- The fixed outer gear of a planetary stage in a slim air tool.
- Three planets run inside it: 19 teeth, module 0.5, 20°, with their axes 9 mm from the centre.
- Datum: the nose housing's end face, against which this part is clamped. The planets occupy 0.65 to 8.65 behind it. A flat spacer closes the stack at 12.4.
- The planets' carrier, 25.5 mm in diameter, turns inside it.
- It slides into a barrel with a 36.5 mm bore.
- A 2 mm dowel, 15.2 mm off the axis, comes in from the rear and ends 10 mm behind the datum. It must stop the part turning should the clamp slip.
- Torque to react: 2.1 Nm at stall. Clamp force: 5 kN.
- Greased. 400 a year.

The planets set the tooth count: 19 + 2 × 9/0.5 = 55. The tooth roots then lie on 28.75 mm, and inside the barrel's bore only 3.9 mm of rim is left.

The dowel is the difficulty. A hole for it at 15.2 mm radius would break into the tooth roots. So the teeth stop at 9.5 mm, enough for the planets, and a plain skirt of 29 mm bore continues to the rear. A notch 2.1 mm wide and 2.7 mm deep across this skirt takes the dowel. The skirt's bore is also larger than the roots, so the broach runs out freely.

I broach the teeth in quenched and tempered 42CrMo4. Hardening after cutting could pull such a thin ring out of round. The tooth tips stand on 26.7 mm, 0.6 mm clear of the carrier.

CAD program (FreeCAD, mm):

```python
"""Ring gear."""

import math
import FreeCAD as App
import Part
from FreeCAD import Vector

EDGE = 0.3  # broken edge
SLIP = 0.03  # play of a located piece
SPINDLE_BEARING = (12, 28, 8)  # 7001, back to back; spacers of equal length give their preload
FRONT_BEARING = (10, 22, 6)  # 6900 with light-contact seals, which part the gear's grease from the motor's air
CAP_AT = 36
CAP_L = 13.5
FRONT_WALL = 2.5
BEARING_SPACER_L = 6
RETAINER_L = 5
BARREL_BORE = 36.5
MODULE, PRESSURE_ANGLE, BACKLASH = 0.5, 20, 0.04
SUN_TEETH = 17
PLANET_TEETH = 19
RING_TEETH = SUN_TEETH + 2 * PLANET_TEETH
RING_W = 9.5
RING_BORE = 26.7
RING_SKIRT_BORE = 29  # behind the teeth and clear of the broach; a notch across this skirt takes the front dowel
CARRIER_L = 18
CARRIER_HUB_L = 2
CARRIER_FLANGE_L = 4
GEAR_SPACER_L = 2.6
CARRIER_END_PLAY = 0.4  # between the spindle's shoulder and the gear spacer
PLATE_WEB = 2
FRONT_FLOAT = 0.5
WAVE_ROOM = 1
FRONT_DOWEL = (2, 18, 15.2, 3.5)  # diameter, length, radius (1.5 d inside the rim), length in the cylinder
DOWEL_PLAY, DOWEL_END_ROOM = 0.1, 0.3
FRONT_AT = CAP_AT + CAP_L
BEARING_1_AT = FRONT_AT + FRONT_WALL
BEARING_SPACER_AT = BEARING_1_AT + SPINDLE_BEARING[2]
BEARING_2_AT = BEARING_SPACER_AT + BEARING_SPACER_L
LOCKNUT_AT = BEARING_2_AT + SPINDLE_BEARING[2]
CARRIER_AT = LOCKNUT_AT + RETAINER_L
RING_AT = CARRIER_AT + CARRIER_HUB_L + CARRIER_FLANGE_L
GEAR_SPACER_AT = CARRIER_AT + CARRIER_L + CARRIER_END_PLAY
FRONT_PLATE_AT = GEAR_SPACER_AT + GEAR_SPACER_L
FRONT_SEAT_L = FRONT_FLOAT + FRONT_BEARING[2] + WAVE_ROOM
FRONT_PLATE_L = FRONT_SEAT_L + PLATE_WEB
CYLINDER_AT = FRONT_PLATE_AT + FRONT_PLATE_L
FRONT_DOWEL_AT = CYLINDER_AT + FRONT_DOWEL[3] - FRONT_DOWEL[1]
STACK_D = BARREL_BORE - SLIP


def polar(r, clock):
    return Vector(r * math.cos(math.radians(clock)), -r * math.sin(math.radians(clock)), 0)


def chamfered(corners):
    """The closed contour as (diameter, z), with its chamfers cut."""
    points = []
    for k, (d, z, *size) in enumerate(corners):
        if not size:
            points.append((d, z))
            continue
        for other in (corners[k - 1], corners[(k + 1) % len(corners)]):
            share = size[0] / math.hypot((other[0] - d) / 2, other[1] - z)
            points.append((d + (other[0] - d) * share, z + (other[1] - z) * share))
    return points


def half_section(outside, inside):
    """The face to revolve between two contours, both from front to rear."""
    points = [Vector(d / 2, 0, z) for d, z in chamfered(inside + outside[::-1])]
    return Part.Face(Part.makePolygon(points + points[:1]))


def plain(d, length, edge=0):
    """Contour of a plain round or bore."""
    return [(d, 0, edge), (d, length, edge)] if edge else [(d, 0), (d, length)]


def tooth_flank(teeth, thickness, radii):
    """Radius and half angle of an involute tooth, at each of the radii."""
    pitch_r = MODULE * teeth / 2
    base_r = pitch_r * math.cos(math.radians(PRESSURE_ANGLE))

    def involute(r):
        angle = math.acos(min(base_r / r, 1))
        return math.tan(angle) - angle

    return [(r, math.degrees(thickness / 2 / pitch_r + involute(pitch_r) - involute(r))) for r in radii]


def spline(points):
    curve = Part.BSplineCurve()
    curve.interpolate(points)
    return curve.toShape()


def toothed(teeth, flank):
    """A toothed outline with a tooth on +x."""
    (root_r, root_half), (tip_r, tip_half), pitch = flank[0], flank[-1], 360 / teeth
    edges = []
    for clock in (k * pitch for k in range(teeth)):
        edges.append(spline([polar(r, clock - half) for r, half in flank]))
        edges.append(Part.Arc(*[polar(tip_r, clock + step) for step in (-tip_half, 0, tip_half)]).toShape())
        edges.append(spline([polar(r, clock + half) for r, half in flank[::-1]]))
        edges.append(Part.Arc(*[polar(root_r, clock + step) for step in (root_half, pitch / 2, pitch - root_half)]).toShape())
    return Part.Face(Part.Wire(edges))


RING_ROOT_R = MODULE * (RING_TEETH / 2 + 1.25)
RING_GAP = tooth_flank(RING_TEETH, math.pi * MODULE / 2 + BACKLASH, [RING_BORE / 2 + (RING_ROOT_R - RING_BORE / 2) * k / 3 for k in range(4)])
RING_L = GEAR_SPACER_AT - RING_AT
RING_BLANK = (plain(STACK_D, RING_L, EDGE), [(RING_BORE, 0, EDGE), (RING_BORE, RING_W, EDGE), (RING_SKIRT_BORE, RING_W), (RING_SKIRT_BORE, RING_L, EDGE)])
RING_NOTCH_W, RING_NOTCH_DEPTH = FRONT_DOWEL[0] + DOWEL_PLAY, GEAR_SPACER_AT - FRONT_DOWEL_AT + DOWEL_END_ROOM

ring = half_section(*RING_BLANK).revolve(Vector(0, 0, 0), Vector(0, 0, 1), 360)
ring = ring.cut(toothed(RING_TEETH, RING_GAP).extrude(Vector(0, 0, RING_W)))

half_w = RING_NOTCH_W / 2
notch = Part.Face(Part.makePolygon([Vector(0, y, RING_L + z) for y, z in (
    (-half_w, -RING_NOTCH_DEPTH),
    (half_w, -RING_NOTCH_DEPTH),
    (half_w, -EDGE),
    (half_w + EDGE, 0),  # its lead-in
    (0, half_w + EDGE),
    (-half_w - EDGE, 0),
    (-half_w, -EDGE),
    (-half_w, -RING_NOTCH_DEPTH),
)]))
ring = ring.cut(notch.extrude(Vector(STACK_D, 0, 0)))

result = ring
Part.show(result)
```
